This body section of a small servo joins two covers and carries motor, sensor and gear axes; 50,000 a year are needed. With x from its middle toward the lead and z from the servo's base, it meets the covers at z 4.3 (41.0 x 20.5 mm) and z 24.8 (40.7 x 20.2), clamped by four 2 mm screws at x ±17.9, y ±7.7. The 17 mm motor's face is at x -10.2, z 22.5, with a 6.0 nose, two M1.6 screws 10.2 apart in y and a 3.8 mm pinion up to z 26.3, which drives a 16 mm wheel round x -0.9; 2 mm gear pins in 3.5 mm seats start at x -0.9, z 23.5 and x -10.0, z 28.55, the latter inside a gear's 8 mm hollow; and at x 10.1 a 13 mm potentiometer sends its 2.5 mm shaft up through a 6 x 10 x 3 bearing, based at z 26.6 and loaded with 102 N. The potentiometer's body reaches up to z 21.6, and two 1.7 mm screws at x 3.8, y ±5.7 hold its ears, whose upper faces are at z 17.6. A control board 15.6 mm wide lies with its upper face at z 4.3 and is held down at its long edges. The lead leaves at the +x end through a rubber grommet, its 5.6 x 3.0 neck squeezed to 5.3 x 2.7 round z 3.7, across the lower seam.

One piece holds the lower end of every gear axis, so the distances between them there are set in one mould. Glass-filled nylon, injection moulded, is stiff enough for the 102 N and light. The sleeve has 1.25 mm walls and 0.5 degree of draft toward its open lower rim; a 1.2 deck closes the top.

The motor's nose fits a closed 6.02 bore, which fixes the first mesh. The second pin starts above the motor pinion, so a tower stands over the pinion, with a window toward the wheel. Its inside lies within the pilot bore and is cored through it, so no slide is needed. Two flutes let the motor screws' heads down to the deck.

The bearing slides on a 5.98 post with a 7.0 shoulder, bored 2.9 for the sensor's shaft. The load bends its journal by 102 × 1.5 = 153 N mm, under 10 MPa. Ribs 1.4 high on the deck and 2.0 under it carry this to the walls. Tapered lips centre the upper cover.

The model, in build123d:

```python
"""Middle case."""

import math
from build123d import *

CASE_L = 40.7
CASE_W = 20.2
SEAM = 24.8  # upper seam, level with the gear deck
LOW_SEAM = 4.3  # where the bottom cover's taper starts
SEAM_EDGE = 0.1  # broken edges that mark the upper seam
DRAFT = 0.5
SLOPE = math.tan(math.radians(DRAFT))
LOW_L, LOW_W, LOW_R = 41.0, 20.5, 1.0  # the middle case's draft widens it toward its open end
WALL = 1.0  # covers
MID_WALL, DECK_T = 1.25, 1.2  # middle case, under the deck
DECK_UNDER = SEAM - DECK_T
ROOM_R, FLOOR_R = 0.4, 0.3  # inside corners, upright and level
BLEND = 0.5  # how far a rib runs into the wall that carries it
LEAD_IN = 0.3
LIP_T, LIP_H, LIP_PLAY = 1.0, 2.0, 0.01  # tapered lips, which centre the top cover's bores over the deck's before the pins enter
LIP_END_L, LIP_SIDE_X = 9.0, (9.4, 14.7)
SCREW_X = 17.9
SCREW_Y = 7.7
SCREW_HOLE_D = 2.2
MID_COLUMN_R = 2.2
CENTRES_1, CENTRES_2, CENTRES_4 = 9.3, 9.1, 11.0  # between the axes, with the gears' profile shifts; the mould holds them within 0.02, and each mesh bears 0.04
OUTPUT_X = 10.1
CENTRE_X = OUTPUT_X - CENTRES_4
SECOND_X = CENTRE_X - CENTRES_2
MOTOR_X = CENTRE_X - CENTRES_1
GAP = 0.05
FACE_GAP = 0.5  # between gears that overlap in plan; 0.3 of it is left when all end play is taken up
SEAT_PRESS = 0.04
SEAT_D = 3.5
SEAT_L = 1.5
SEAT_BOSS_D = 5.3
SEAT_PROUD = 0.2
WHEEL_A_T, WHEEL_B_T, WHEEL_C_T = 1.0, 1.2, 2.2
BELL_WEB = 2.0
STUB_PROUD = 0.1  # a pinion's steel end stands out of its wheel and takes the thrust
A_STUB, B_STUB, C_STUB = (length + STUB_PROUD for length in (WHEEL_A_T, BELL_WEB, WHEEL_C_T))
A_FACE, C_FACE = WHEEL_B_T + 2 * FACE_GAP - GAP, 4.35
DECK_SEAT_Z = SEAM + SEAT_PROUD - SEAT_L
A_Z = DECK_SEAT_Z + SEAT_L + GAP + A_STUB  # each gear's origin: where its pinion meets its wheel
C_Z = A_Z + A_FACE + GAP + C_FACE
B_Z = C_Z - FACE_GAP
TOWER_SEAT_Z = B_Z - B_STUB - GAP - SEAT_L
TOWER_TOP_Z = TOWER_SEAT_Z + SEAT_L - SEAT_PROUD
TOWER_D, TOWER_ROOM_D, TOWER_WINDOW_D, TOWER_ROOF_Z, TOWER_Z = 7.2, 4.4, 5.9, 27.6, 28.8
WHEEL_A_ROOM = 8.25
BEARING = (6.0, 10.0, 3.0)  # MR106ZZ, static rating 218 N; the lower one takes 102 N at stall with the arm's side load
LOWER_BEARING_Z = 26.6
RING_T = 0.5
POST_JOURNAL_D = BEARING[0] - 0.02
POST_D = BEARING[0] + 2 * RING_T
POST_BORE = 2.9
POST_RIB_T, POST_RIB_H, UNDER_RIB_H, UNDER_POST_D = 1.0, 1.4, 2.0, 5.5  # ribs over and under the deck tie the post to the walls
MOTOR_Z = 22.5
MOTOR_NOSE_D = 6.0
MOTOR_NOSE_H = 1.3
PILOT_D, PILOT_H = MOTOR_NOSE_D + 0.02, MOTOR_NOSE_H + 0.1  # a closed bore round the motor's nose sets the first mesh
MOTOR_SCREW_PITCH = 10.2
MOTOR_SCREW_HOLE_D = 1.8
MOTOR_PAD_D = 3.8
MOTOR_SEAT_D = 8.6
SMALL_HEAD_D = 3.2
HEAD_ROOM_D = SMALL_HEAD_D + 0.4  # flutes in the tower, down which the motor screws' heads reach the deck
POCKET_D, POCKET_T, POCKET_H, POCKET_ANGLE = 17.2, 1.0, 8.0, 50
POT_H = 5.0
POT_EAR_R = 8.5
POT_EAR_ANGLE = 138
POT_EAR_D = 3.6
POT_EAR_T = 1.0
POT_POCKET_D, POT_RING_T, POT_RING_H = 13.2, 0.9, 1.5
POT_PILOT_D = 1.35
POT_Z = DECK_UNDER - UNDER_RIB_H - POT_H
BOARD_REST_T = 0.85
BOARD_REST_Y = 6.9
LEAD_Z = 3.7
NOTCH_W, NOTCH_H = 5.3, 2.7
GROMMET_NECK = 3.0
JAW_T, JAW_PITCH = 0.9, 2.6  # ribs over the grommet's neck, which carry the notch's grip along it; the lower cover has those under it
GROMMET_X = LOW_L / 2 + GAP
JAW_X = GROMMET_X - GROMMET_NECK + GAP
UP = (Align.CENTER, Align.CENTER, Align.MIN)
CORNERS = [(sx * SCREW_X, sy * SCREW_Y) for sx in (1, -1) for sy in (1, -1)]
MOTOR_SCREWS = [(MOTOR_X, side * MOTOR_SCREW_PITCH / 2) for side in (1, -1)]


def polar(radius, degrees):
    return radius * math.cos(math.radians(degrees)), radius * math.sin(math.radians(degrees))


POT_EARS = [polar(POT_EAR_R, side * POT_EAR_ANGLE) for side in (1, -1)]
POT_SCREWS = [(OUTPUT_X + x, y) for x, y in POT_EARS]


def level(z):
    return Plane.XY.offset(z)


def corner_blocks(radius):
    """Four blocks that reach in from the case's corners and wrap the screws."""
    size = 4 * radius + 2
    with BuildSketch(mode=Mode.PRIVATE) as blocks:
        with Locations(*[(x + math.copysign(size / 2 - radius, x), y + math.copysign(size / 2 - radius, y)) for x, y in CORNERS]):
            RectangleRounded(size, size, radius)
    return blocks.sketch


def room_plan(length, width, column_r, grow=0.0):
    """The inside of a case part: a rectangle less the four screw columns, widened all round by grow."""
    half_l, half_w = length / 2 + grow, width / 2 + grow
    with BuildSketch(mode=Mode.PRIVATE) as plan:
        Rectangle(2 * half_l, 2 * half_w)
        add(corner_blocks(column_r - grow), mode=Mode.SUBTRACT)
        fillet([v for v in plan.vertices() if abs(v.X) > half_l - 0.01 or abs(v.Y) > half_w - 0.01], ROOM_R + grow)
    return plan.sketch


def mouth(diameter, way):
    """The lead-in of a bore that runs up (way 1) or down (way -1) from z = 0."""
    with BuildPart(mode=Mode.PRIVATE) as cone:
        Cone(diameter / 2 + LEAD_IN, diameter / 2, LEAD_IN, rotation=(0 if way > 0 else 180, 0, 0), align=UP)
    return cone.part


def notch_outline():
    """The grommet's notch across the lower seam, seen along x; each half opens toward the seam."""
    half = [(NOTCH_W / 2, LEAD_Z - NOTCH_H / 2), (NOTCH_W / 2, LOW_SEAM - LEAD_IN), (NOTCH_W / 2 + LEAD_IN, LOW_SEAM), (NOTCH_W / 2, LOW_SEAM + LEAD_IN), (NOTCH_W / 2, LEAD_Z + NOTCH_H / 2)]
    with BuildSketch(Plane.YZ.offset(JAW_X - BLEND), mode=Mode.PRIVATE) as notch:
        Polygon(*half, *[(-y, z) for y, z in half[::-1]], align=None)
    return notch.sketch


def tower_room():
    """Plan of the motor pinion's room, open toward wheel A. It lies within the motor's pilot bore, through which it is cored."""
    with BuildSketch(mode=Mode.PRIVATE) as plan:
        with Locations((MOTOR_X, 0)):
            Circle(TOWER_WINDOW_D / 2)
        with Locations((CENTRE_X, 0)):
            Rectangle(2 * WHEEL_A_ROOM, CASE_W, mode=Mode.INTERSECT)
        with Locations((MOTOR_X, 0)):
            Circle(TOWER_ROOM_D / 2)
    return plan.sketch


journal_r, top = POST_JOURNAL_D / 2, LOWER_BEARING_Z + BEARING[2]
lip_x, lip_y = (size / 2 - WALL - LIP_PLAY - LIP_T / 2 for size in (CASE_L, CASE_W))
grow = SLOPE * (DECK_UNDER - LOW_SEAM)
inner_x, inner_y = (size / 2 - MID_WALL - grow for size in (LOW_L, LOW_W))
pot_top = POT_Z + POT_H
with BuildPart() as case:
    # Sleeve with an even wall, closed at the top by the gear deck
    with BuildSketch(level(LOW_SEAM)):
        RectangleRounded(LOW_L, LOW_W, LOW_R)
    extrude(amount=SEAM - LOW_SEAM, taper=DRAFT)
    chamfer(case.faces().sort_by(Axis.Z)[-1].edges(), SEAM_EDGE)
    with BuildPart(mode=Mode.SUBTRACT) as room:
        loft([level(z) * room_plan(2 * inner_x, 2 * inner_y, MID_COLUMN_R, SLOPE * (DECK_UNDER - z)) for z in (LOW_SEAM, DECK_UNDER)], ruled=True)
        fillet(room.faces().sort_by(Axis.Z)[-1].edges(), FLOOR_R)

    # Under the deck: motor pocket and pads
    with BuildSketch(level(DECK_UNDER)):
        with Locations((MOTOR_X, 0)):
            Circle(POCKET_D / 2 + POCKET_T)
            with Locations((polar(POCKET_D / 2, POCKET_ANGLE)[0], 0)):
                Rectangle(POCKET_D, CASE_W, align=(Align.MIN, Align.CENTER), mode=Mode.INTERSECT)
                Rectangle(POCKET_T, 2 * (inner_y + BLEND), align=(Align.MIN, Align.CENTER))
            Circle(POCKET_D / 2, mode=Mode.SUBTRACT)
    extrude(amount=-POCKET_H, taper=DRAFT)
    with BuildSketch(level(DECK_UNDER)):
        with Locations(*MOTOR_SCREWS):
            Circle(MOTOR_PAD_D / 2)
        with Locations((MOTOR_X, 0)):
            Circle(MOTOR_SEAT_D / 2)
        with Locations((CENTRE_X, 0)):
            Circle(SEAT_BOSS_D / 2)
    extrude(amount=MOTOR_Z - DECK_UNDER)

    # The sensor's pocket and bosses; it sits on the cross ribs under the post
    with BuildSketch(level(DECK_UNDER)):
        with Locations((OUTPUT_X, 0)):
            Circle(POT_POCKET_D / 2 + POT_RING_T)
            Circle(POT_POCKET_D / 2, mode=Mode.SUBTRACT)
    extrude(amount=-UNDER_RIB_H - POT_RING_H)
    with Locations((OUTPUT_X, 0, pot_top - POT_RING_H)):
        add(mouth(POT_POCKET_D, 1), mode=Mode.SUBTRACT)
    with BuildSketch(level(DECK_UNDER)):
        with Locations((OUTPUT_X, 0)):
            Circle(UNDER_POST_D / 2)
            Rectangle(POST_RIB_T, 2 * (inner_y + BLEND))
            Rectangle(POT_POCKET_D + POT_RING_T, POST_RIB_T)
    extrude(amount=-UNDER_RIB_H)
    with BuildSketch(level(DECK_UNDER)):
        with Locations(*POT_SCREWS):
            Circle(POT_EAR_D / 2)
    extrude(amount=POT_Z + POT_EAR_T - DECK_UNDER, taper=2 * DRAFT)

    # Rests for the board, and the upper jaws on the grommet
    with BuildSketch(level(DECK_UNDER)):
        with Locations((OUTPUT_X, 0)):
            Rectangle(BOARD_REST_T + 2 * grow, 2 * (inner_y + BLEND))
            Rectangle(CASE_W, 2 * (BOARD_REST_Y - grow), mode=Mode.SUBTRACT)
        with Locations((JAW_X - grow, 0)), GridLocations(0, JAW_PITCH, 1, 2):
            Rectangle(inner_x + BLEND + 2 * grow - JAW_X, JAW_T + 2 * grow, align=(Align.MIN, Align.CENTER))
    extrude(amount=LOW_SEAM - DECK_UNDER, taper=DRAFT)

    # On the deck: the lower bearing's post with its shoulder and ribs, and the tower over the motor pinion
    with BuildPart():
        with BuildSketch(Plane.XZ.shift_origin((OUTPUT_X, 0, 0))):
            Polygon((0, SEAM), (POST_D / 2, SEAM), (POST_D / 2, LOWER_BEARING_Z), (journal_r, LOWER_BEARING_Z), (journal_r, top - LEAD_IN), (journal_r - LEAD_IN, top), (0, top), align=None)
        revolve(axis=Axis((OUTPUT_X, 0, 0), (0, 0, 1)))
        with BuildSketch(level(SEAM)):
            with Locations((OUTPUT_X, 0)):
                Rectangle(POST_RIB_T, 2 * lip_y)
                Rectangle(lip_x - OUTPUT_X, POST_RIB_T, align=(Align.MIN, Align.CENTER))
        extrude(amount=POST_RIB_H)
        with BuildSketch(level(SEAM)):
            with Locations((SECOND_X, 0)):
                Circle(TOWER_D / 2)
            with Locations(*MOTOR_SCREWS):
                Circle(HEAD_ROOM_D / 2, mode=Mode.SUBTRACT)
        extrude(amount=TOWER_Z - SEAM, taper=2 * DRAFT)
        with BuildSketch(level(SEAM)):  # wheel A's room leaves a flat on the post
            with Locations((CENTRE_X, 0)):
                Rectangle(2 * WHEEL_A_ROOM, CASE_W)
        extrude(amount=top - SEAM, taper=-DRAFT, mode=Mode.SUBTRACT)
    with Locations((SECOND_X, 0, TOWER_ROOF_Z)):
        Cylinder(SEAT_BOSS_D / 2, TOWER_TOP_Z - TOWER_ROOF_Z, align=UP)
    extrude(level(MOTOR_Z + PILOT_H) * tower_room(), TOWER_ROOF_Z - MOTOR_Z - PILOT_H, mode=Mode.SUBTRACT)

    # Lips, with the taper of the top cover's inside
    with BuildPart() as lips:
        with BuildSketch(level(SEAM)):
            with GridLocations(2 * lip_x, 0, 2, 1):
                Rectangle(LIP_T, LIP_END_L)
            with GridLocations(sum(LIP_SIDE_X), 2 * lip_y, 2, 2):
                Rectangle(LIP_SIDE_X[1] - LIP_SIDE_X[0], LIP_T)
        extrude(amount=LIP_H, taper=DRAFT)
        chamfer(lips.edges().group_by(Axis.Z)[-1], LEAD_IN)

    # Holes
    for x, seat_z in ((CENTRE_X, DECK_SEAT_Z), (SECOND_X, TOWER_SEAT_Z)):
        with Locations((x, 0, seat_z)):
            Cylinder((SEAT_D - SEAT_PRESS) / 2, SEAT_L, align=UP, mode=Mode.SUBTRACT)
            with Locations((0, 0, SEAT_L - SEAT_PROUD)):
                add(mouth(SEAT_D - SEAT_PRESS, -1), mode=Mode.SUBTRACT)
    for x, z, diameter, length in ((MOTOR_X, MOTOR_Z, PILOT_D, PILOT_H), (OUTPUT_X, pot_top, POST_BORE, top - pot_top)):
        with Locations((x, 0, z)):
            Cylinder(diameter / 2, length, align=UP, mode=Mode.SUBTRACT)
            add(mouth(diameter, 1), mode=Mode.SUBTRACT)
    with Locations(*[(x, y, MOTOR_Z) for x, y in MOTOR_SCREWS]):
        Cylinder(MOTOR_SCREW_HOLE_D / 2, SEAM - MOTOR_Z, align=UP, mode=Mode.SUBTRACT)
    with Locations(*[(x, y, POT_Z + POT_EAR_T) for x, y in POT_SCREWS]):
        Cylinder(POT_PILOT_D / 2, SEAM - POT_Z - POT_EAR_T, align=UP, mode=Mode.SUBTRACT)
    with BuildSketch(level((SEAM + LOW_SEAM) / 2)):
        with Locations(*CORNERS):
            Circle(SCREW_HOLE_D / 2)
    extrude(amount=(SEAM - LOW_SEAM) / 2, both=True, taper=-DRAFT, mode=Mode.SUBTRACT)
    extrude(notch_outline(), GROMMET_NECK + WALL, dir=(1, 0, 0), mode=Mode.SUBTRACT)

result = case.part
```
